- Propeller for a 5-inch racing quadcopter, turning anticlockwise seen from above; 5 inch diameter, 4.5 inch nominal pitch.
- Thrust: 7.5 N at 20,000 rpm, from 0.08 N m.
- Sits on a motor's flat seat, 11.6 mm across, on an M5 shaft that stands 14.8 mm above it. A flanged nut, 7.1 mm high and 11.8 mm across the flange, clamps it; friction carries the torque.
- The motor bell is 27.9 mm across, and its shoulder lies about 2 mm below the seat.
- The flight pack's side is 66.5 mm from the axis.
- Beginners fly it: it hits grass and walls, and should bend before it shatters.
- Tooling money is short.
- 4,000 a year.

Polycarbonate bends a long way before it breaks, and 4,000 a year justify a mould. To keep that mould simple, the three blades do not overlap seen along the axis, so two halves can part without slides. The hub has 1 degree of draft and narrows upward. Under the blades, though, the lower half forms the hub's wall, up to 5.7 mm high, and there the same draft would be an undercut of up to 0.1 mm. So the wall under each blade narrows by 1 degree toward the seat instead, and is set in by up to 0.2 mm for it. Only a strip less than 1 mm high, next to the blade's root radius, keeps the upward draft. That leaves an undercut of less than 0.02 mm, which the plastic gives way to.

The shaft leaves 14.8 - 7.1 = 7.7 mm under the nut, so the hub is 7 mm high. It is 14 mm across, wider than seat and nut flange, with a 5.1 mm bore. Six blind holes, 2 mm wide and 5 mm deep, thin its wall against sink marks.

A blade weighs about 1.4 g and pulls with some 200 N at 20,000 rpm. On a root of 28 mm² that is 7 MPa, before bending by the thrust. Blades thin from 3.6 mm inside the hub to 1.1 mm at the tip, with 0.6 mm edges that the mould can fill.

At 54 mm radius the blade rises 4.4 mm over 13.1 mm, which gives the 114 mm pitch. The blunt tip ends at 63.5 mm, 3 mm from the pack.

The model, in build123d:

```python
"""Propeller CCW."""

import functools
from build123d import *

BLADES, HUB_D, HUB_H, HUB_BORE, HUB_DRAFT = 3, 14, 7, 5.1, 1
HUB_CORES, HUB_CORE_R, HUB_CORE_D, HUB_CORE_DEEP = 6, 4.7, 2, 5
FOOT_TAPER, FOOT_SHIFT, FOOT_CLEAR = 0.12, 0.1, 0.6  # hub wall under a blade: 1 degree over the hub's height; toward the trailing edge, where the wall is low; below the blade, past its root radius
BLADE_EDGE = 0.6  # land at the leading and trailing edge
BLADE = [(4, 5.4, 5.9, -5.4, 1.2, 0.2, 3.6), (14, 6.6, 6.2, -7, 0, 0.6, 2.6), (24, 7.8, 6.3, -8.6, -0.9, 0.8, 2.1), (34, 8.1, 6.3, -8.8, -0.6, 0.8, 1.7),
         (44, 7.6, 6.3, -8, 0.4, 0.7, 1.5), (54, 6.5, 6.2, -6.6, 1.8, 0.5, 1.3), (64, 4.9, 6, -4.9, 3.4, 0.3, 1.1)]
PROP_R, TIP_WIDTH, TIP_R, ROOT_R = 63.5, 12, 4, 0.3
UP = (Align.CENTER, Align.CENTER, Align.MIN)


def blade_line(row, side):
    """Points from the leading to the trailing edge: the back (1), the mean line (0) or the face (-1)."""
    radius, y0, z0, y1, z1, camber, thick = row
    swell = lambda t: t ** 0.7 * (1 - t) / 0.316
    return [(radius, y0 + (y1 - y0) * t, z0 + (z1 - z0) * t + 4 * camber * t * (1 - t) + side * (BLADE_EDGE + (thick - BLADE_EDGE) * swell(t)) / 2)
            for t in (0, 0.1, 0.25, 0.45, 0.7, 1)]


def blade_section(row):
    back, face = blade_line(row, 1), blade_line(row, -1)
    with BuildLine() as section:
        Spline(back)
        Line(back[-1], face[-1])
        Spline(face[::-1])
        Line(face[0], back[0])
    return Face(section.wire())


@functools.cache
def make_propeller_ccw():
    with BuildPart() as blade:
        loft([blade_section(row) for row in BLADE])
        with BuildSketch():  # the blunt tip
            Rectangle(2 * (PROP_R - TIP_R), 2 * TIP_WIDTH)
            RectangleRounded(2 * PROP_R, TIP_WIDTH, TIP_R)
        extrude(amount=2 * HUB_H, both=True, mode=Mode.INTERSECT)
    under = [(y, z - FOOT_CLEAR) for _, y, z in blade_line(BLADE[0], -1)]
    with BuildPart() as relief:  # what the hub's wall loses under a blade, to narrow toward the seat and leave the lower mould half
        Cylinder(HUB_D / 2 + ROOT_R, HUB_H, align=UP)
        with Locations((0, -FOOT_SHIFT, 0)):
            Cone(HUB_D / 2 - FOOT_TAPER, HUB_D / 2, HUB_H, align=UP, mode=Mode.SUBTRACT)
        with BuildSketch(Plane.YZ):
            Polygon((under[-1][0], 0), (under[0][0] + FOOT_CLEAR, 0), *under, align=None)  # slopes between the blades, where the halves meet
        extrude(amount=HUB_D, mode=Mode.INTERSECT)
    with BuildPart() as propeller:
        with BuildSketch():
            Circle(HUB_D / 2)
        extrude(amount=HUB_H, taper=HUB_DRAFT)
        with PolarLocations(0, BLADES):
            add(blade.part)
        fillet(propeller.faces().filter_by(GeomType.CONE).edges().filter_by(GeomType.BSPLINE), ROOT_R)
        with PolarLocations(0, BLADES):
            add(relief.part, mode=Mode.SUBTRACT)
        Hole(HUB_BORE / 2)
        with PolarLocations(HUB_CORE_R, HUB_CORES, 30):
            Cone(HUB_CORE_D / 2, HUB_CORE_D / 2 - 0.1, HUB_CORE_DEEP, align=UP, mode=Mode.SUBTRACT)
    return propeller.part


result = make_propeller_ccw()
```
